Each of our 20,000 rack probes a year needs its serial number on the outside, where a technician can read it without opening the case. The place is the rear wall of the lower case half, which is black ABS. Between its rounded corners that wall is flat over 53 mm, and from the joint of the case down to the rounded bottom edge it is 13 mm high. It must not bridge the joint, since the case may be opened for repair. The number differs on every piece and is put on by hand. Expect dry indoor air up to 60 °C, fingers, and no other load.

A number that changes on every piece rules out moulding it into the case, so this is a printed, self-adhesive label. White polyester gives dark print good contrast against the black wall, and it stands 60 °C and handling better than paper.

I make it 43 x 9.5 mm. That leaves 5 mm of flat wall at each end and 3.5 mm in height, as room for a label set slightly askew by hand. The film is 0.1 mm thick. The corners have a radius of 0.7 mm, because a sharp corner is where a fingernail starts to lift a label.

A steel-rule die cuts through the film only, so the labels stay on their liner for printing.

The part in CadQuery (millimetres):

```python
"""Serial label."""

import cadquery as cq

LABEL_T, LABEL_R = 0.1, 0.7
SERIAL_LABEL = (43, 9.5, 0, 0.4)
size = SERIAL_LABEL

result = (
    cq.Workplane("XY")
    .rect(*size[:2])
    .extrude(LABEL_T)
    .edges("|Z")
    .fillet(LABEL_R)
)
```
